Please draw the part that ends the axle of a trolley and keeps the wheel cluster on. Datum is the outer face of a steel M8 washer, 16 mm across, against which the cluster pushes. The 8 mm axle sticks out 7.2 beyond it and has a 2.5 cross hole centred 3.2 out. A standard R-clip of 2 mm wire goes through that hole; its sprung leg is made to grip a 10 mm round.

Your part passes the cluster's side push, about 50 N when the wheels scrape sideways, from the washer to the clip. It should also cover the axle's raw end so that it can't scratch a door frame or a shin. It must come off again with the clip, without tools. 200,000 a year.

One PP moulding does the covering and the pushing. A blind bore, 8.3 at the mouth and 7.4 deep, slips over the axle's end, and a smooth dome 28 across closes it, 9 mm out from the washer.

Under the dome is a 10 mm neck, the size the clip grips, with a 2.5 hole in line with the axle's. The clip's straight leg goes through neck and axle, and the sprung leg snaps round the neck. Pulling the clip frees everything.

Between washer and clip is a flange 14 across and 2.2 thick. The wire lies right on its outer side, so the push goes through the flange and not through the thin neck. Spread over the flange's ring, 50 N is only 0.5 MPa. The groove between flange and dome is about 2.7 wide for the 2 mm wire. Two slides in the mould form neck, flange and cross hole.

The part in CadQuery (millimetres):

```python
"""Hub cap. A domed cap whose neck the R-clip pins to the axle. Its flange passes the cluster's thrust to the clip."""

import math

import cadquery as cq

AXLE_HOLE = 8.3
TRACK = 169  # middle of the trolley to middle of a cluster
BOSS_Z = 20
WASHER, END_PLAY = 1.6, 0.2  # ISO 7089 M8
CAP_R, CAP_NECK_L, CAP_DOME, CAP_FLANGE, CAP_FLANGE_R = 14, 5, 4, 2.2, 7
CLIP_WIRE = 2
CLIP_HOLE = 2.5
CAP_NECK = 10
CAP_X, CLIP_UP = TRACK + BOSS_Z + WASHER + END_PLAY, 3.2
CLIP_X = CAP_X + CLIP_UP
AXLE_END = CLIP_X + 2 * CLIP_WIRE

floor, neck = AXLE_END - CAP_X + 0.2, CAP_NECK / 2
top, rise = CAP_NECK_L + CAP_DOME, CAP_DOME - 1
dome_r = (CAP_R**2 + rise**2) / (2 * rise)
dome_mid = (CAP_R / 2, top - dome_r + math.sqrt(dome_r**2 - (CAP_R / 2) ** 2))

cap = (
    cq.Workplane("XZ")
    .moveTo(0, floor)
    .lineTo(AXLE_HOLE / 2 - 0.08, floor)
    .lineTo(AXLE_HOLE / 2, 0)
    .lineTo(CAP_FLANGE_R, 0)
    .lineTo(CAP_FLANGE_R, CAP_FLANGE - 0.1)
    .lineTo(neck, CAP_FLANGE)
    .lineTo(neck, CAP_NECK_L - 0.2)
    .lineTo(CAP_R, CAP_NECK_L)
    .lineTo(CAP_R, CAP_NECK_L + 1)
    .threePointArc(dome_mid, (0, top))
    .close()
    .revolve(360, (0, 0, 0), (0, 1, 0))
)
clip_hole = cq.Workplane("XZ", origin=(0, 0, CLIP_UP)).circle(CLIP_HOLE / 2).extrude(CAP_R, both=True)

result = cap.cut(clip_hole)
```
